- Softens the end stop of a robot's main joints when someone drives into it at teaching speed.
- Datum: a flat metal seat, 18 by 30 mm, with an M5 thread near its middle.
- A flat lug comes square onto the buffer from the other side. On one joint it ends 9 mm from the thread's axis, along the seat's length; on the others it runs past the buffer. In normal travel it stays at least 19 mm from the seat.
- A steel sleeve under an M5 button-head screw holds the buffer: stem 9 mm in diameter and 2.5 mm long, then a collar of 12 mm diameter, 1 mm thick. The head stands 2.75 mm above the collar, and the lug must never reach it.
- Allow 10 J a blow with the drive off: at the same tool speed a folded arm turns faster than a stretched one.
- Solvent mist, 0 to 40 °C; fitters replace it on site.
- 1,800 a year.

The buffer has to absorb 10 J in less than 19 mm of space and keep the lug off a screw head. I make it a block of 95 Shore A polyurethane, 18 × 24 mm and 16 mm thick. That fills the seat's width and leaves 3 mm to the lug at the end of normal travel.

A stepped hole takes the sleeve. The 9 mm part is 2.9 mm deep against the sleeve's 2.5 mm, so the collar pinches the rubber by 0.4 mm and holds it firmly. Above it a 12 mm pocket sinks the screw head, whose top ends 6.25 mm from the seat. Nearly 10 mm of rubber stands above it.

Round the pocket stand about 310 mm² of rubber. The shortest lug meets 21 of the 24 mm, so there about 260 mm² carries the blow. Taking 50 MPa for its stiffness, 10 J squeezes it about 5 mm, which is still to be tested.

Blocks milled from slab need no mould, and the corners are rounded to 3 mm.

The model, in build123d:

```python
"""Buffer."""

import math
from types import SimpleNamespace as Sizes
from build123d import *

BUFFER = (18, 24, 16)
SPACER = Sizes(stem=9, collar=12, grip=2.5, length=3.5)
OUTWARD = Rot(90, 0, 0)
HOME = Location()


def lift(z):
    return Pos(0, 0, z)


def broken(profile):
    """The corners of a turned profile; a third number chamfers that corner."""
    points = []
    for before, here, after in zip(profile[-1:] + profile, profile, profile[1:] + profile[:1]):
        if len(here) == 2:
            points.append(here)
            continue
        for other in (before, after):
            part = here[2] / math.dist(here[:2], other[:2])
            points.append((here[0] + (other[0] - here[0]) * part, here[1] + (other[1] - here[1]) * part))
    return points


def polygon(points, radius=0):
    with BuildSketch() as sketch:
        with BuildLine():
            Polyline(*points, close=True)
        make_face()
        if radius:
            fillet(sketch.vertices(), radius)
    return sketch.face()


def rounded(width, height, radius, at=(0, 0)):
    with BuildSketch() as sketch:
        with Locations(at):
            RectangleRounded(width, height, radius)
    return sketch.face()


def raised(face, start, end, at=HOME, draft=0, mode=Mode.ADD):
    """Extrudes a sketch from one height of a frame to another."""
    sketch = face if (face.normal_at().Z > 0) == (end > start) else -face
    extrude(at * lift(start) * sketch, abs(end - start), taper=draft, mode=mode)


def bored(profile, at, points=((0, 0),)):
    """Cuts a hole of this (radius, z) wall at each point of a frame."""
    tool = Solid.revolve(OUTWARD * polygon(broken([(0, profile[0][1]), *profile, *([(0, profile[-1][1])] if profile[-1][0] else [])])), 360, Axis.Z)
    add([at * Pos(*point) * tool for point in points], mode=Mode.SUBTRACT)


with BuildPart() as part:
    raised(rounded(*BUFFER[:2], 3), 0, BUFFER[2])
    bored([(SPACER.collar / 2, BUFFER[2]), (SPACER.collar / 2, SPACER.grip + 0.4), (SPACER.stem / 2, SPACER.grip + 0.4), (SPACER.stem / 2, 0)], HOME)

result = part.part
```
